- Housing of the suction fan in a robot vacuum: it collects the air from the impeller, leads it to the exhaust and carries the motor.
- Datum: fan axis, on the base plate that closes the housing from below; x right, y forward, z up, mm.
- Impeller: 48 across, z 0.7 to 9.8, 15,000 rpm anticlockwise from above, about 4 l/s.
- Motor: rotor 21.6 across, z 10.6 to 17.2. Its board lies at z 17.8, with screws of 2.2 mm at (±16, 0).
- Exhaust duct: mouth at x -40.3, open from y 6.5 to 30, roof at z 10.6.
- Mounting: three sleeves, 4.8 across, at (37, -4), (-33, -9) and (33.5, 22). Their tops, at z 2.2, take washers, 7 across, and screws. Rubber below the base plate, squeezed from 2 to 1.5 mm, is to isolate the fan.
- Warm, dusty air; continuous running for 1.4 hours.
- 200,000 a year.

The impeller has only 0.8 mm above it, so the housing must hold the motor true when warm. PBT with 30% glass stays stiff and takes up hardly any water. It is moulded with 2.2 mm walls.

A true spiral is not needed at this size. A round chamber of 28.5 mm radius, set 2.5 mm off the axis, gives a gap that ranges from 2 to 7 mm round the impeller. It opens into a straight outlet, 24.5 by 10.6 mm, where 4 l/s moves at 15 m/s. The outlet ends at x -40, 0.3 mm short of the duct, so the fan can move on its rubber.

Above the roof a neck with a 23 mm bore clears the rotor by 0.7 mm. Neck and two screw bosses end at z 17.8 and carry the board; a thin rib joins the bosses to the neck.

The three ears are 1.1 mm thick and lie on the base plate, which stiffens them; their 5.2 mm holes leave the sleeves free. Ears as thick as the walls, 2.2 mm, would be flush with the sleeves' tops. The squeezed rubber would then press them against the steel washers, which stand hard on the sleeves, and vibration would bypass the rubber. The thinner ears leave 2.2 - 1.1 = 1.1 mm under each washer for a second ring of the same rubber, 1.5 mm thick, 5 mm in bore and 9 mm across. It is squeezed by about a quarter, like the rubber below, so the two balance, and the ears touch neither washer nor sleeve. The chamber opens downward, so core and cavity suffice.

The part in CadQuery (millimetres):

```python
"""Fan scroll. x and y start at the fan's axis; the base plate's upper face, z 0 in the brief, lies at z 28.2 here."""

import math
import cadquery as cq


def polar(centre, reach, angle):
    return (centre[0] + reach * math.cos(math.radians(angle)), centre[1] + reach * math.sin(math.radians(angle)))


def bearing(a, b):
    return math.degrees(math.atan2(b[1] - a[1], b[0] - a[0]))


def twins(*points):
    return [(side * x, y) for x, y in points for side in (1, -1)]


ORIGIN = (0, 0)
DRAFT, FINE_DRAFT, SHUT_OFF = 1.0, 0.6, 3.0  # The last leans the edges along which cavity and core shut on each other
PILOT = {2.2: 1.7, 2.6: 2.0, 2.9: 2.3}
FAN_Z, FAN_T, FAN_TOP, FAN_BOARD_Z = 26, 2.2, 41, 46
SCROLL_AT = (1.5, 2)
SCROLL_R = 28.5
OUTLET_Y = 6
OUTLET_X = -40
FAN_SLEEVE = 4.8
FAN_EARS, FAN_MOTOR_SCREWS = [(37, -4), (-33, -9), (33.5, 22)], twins((16, 0))


def level(z):
    return cq.Workplane("XY", origin=(0, 0, z))


def cone(d, at, z0, z1, taper):
    """A round of diameter d at z0, which narrows toward z1 by the draft angle."""
    height = z1 - z0
    top_r = d / 2 - height * math.tan(math.radians(taper))
    return cq.Workplane(obj=cq.Solid.makeCone(d / 2, top_r, height, cq.Vector(at[0], at[1], z0)))


def scroll_block(more, end, z0, z1, taper):
    """The drum and its outlet duct, true to size at z0 and narrower toward z1."""
    x, y = SCROLL_AT
    r, height = SCROLL_R + more, z1 - z0
    left, low = OUTLET_X - end, OUTLET_Y - more

    # The drum leaves out the quarter that the duct fills
    quarter = cq.Workplane("XY", origin=(x - 2 * r, OUTLET_Y + 4, z0 - 1)).box(2 * r, 2 * r, height + 2, centered=False)
    drum = cone(2 * r, SCROLL_AT, z0, z1, taper).rotate((x, y, 0), (x, y, 1), 135).cut(quarter)

    # The duct ends squarely at the drum's centre line
    beyond = cq.Workplane("XY", origin=(x, low - 5, z0 - 1)).box(20, 2 * r, height + 2, centered=False)
    duct = (
        cq.Workplane("XY", origin=(left, low, z0))
        .rect(x + 10 - left, y + r - low, centered=False)
        .extrude(height, taper=taper)
        .cut(beyond)
    )
    return drum.union(duct)


def fan_ears(z, thickness):
    ears = cq.Workplane("XY")
    width = FAN_SLEEVE + 4
    for at in FAN_EARS:
        angle = bearing(at, SCROLL_AT)
        ears = ears.union(level(z).pushPoints([polar(at, 3.5, angle)]).slot2D(7 + width, width, angle).extrude(thickness))
    return ears


def scroll_room():
    more = ((FAN_Z + FAN_TOP) / 2 - foot) * math.tan(math.radians(SHUT_OFF))
    room = scroll_block(more, 2 + more, foot, FAN_TOP - FAN_T, SHUT_OFF)
    return room.faces(">Z").edges().fillet(FAN_T / 2)


foot = FAN_Z + FAN_T

scroll = scroll_block(FAN_T, 0, foot, FAN_TOP, FINE_DRAFT)
scroll = scroll.faces(">Z").edges("not <X").fillet(1.5 * FAN_T)
scroll = scroll.union(fan_ears(foot, FAN_T / 2))  # Leaves room for a rubber ring under each washer
scroll = scroll.cut(scroll_room())

# Motor ring, with a cove round its root
scroll = scroll.union(cone(26.4, ORIGIN, FAN_TOP, FAN_BOARD_Z, DRAFT))
scroll = scroll.edges(cq.selectors.NearestToPointSelector((0, 0, FAN_TOP))).fillet(FAN_T / 2)

# Screw bosses and the rib between them
bosses = level(FAN_TOP).rect(math.dist(*FAN_MOTOR_SCREWS), 1.6).extrude(FAN_BOARD_Z - FAN_TOP, taper=DRAFT)
for at in FAN_MOTOR_SCREWS:
    bosses = bosses.union(cone(5, at, FAN_TOP, FAN_BOARD_Z, DRAFT))
scroll = scroll.union(bosses)

# Motor bore, pilot holes and sleeve holes
scroll = scroll.cut(cone(23, ORIGIN, FAN_TOP - FAN_T, FAN_BOARD_Z, -DRAFT))
scroll = scroll.cut(
    level(FAN_TOP - 0.6).pushPoints(FAN_MOTOR_SCREWS).circle(PILOT[2.2] / 2).extrude(FAN_BOARD_Z - FAN_TOP + 0.6)
)
scroll = scroll.cut(level(foot).pushPoints(FAN_EARS).circle((FAN_SLEEVE + 0.4) / 2).extrude(FAN_T))

result = scroll
```
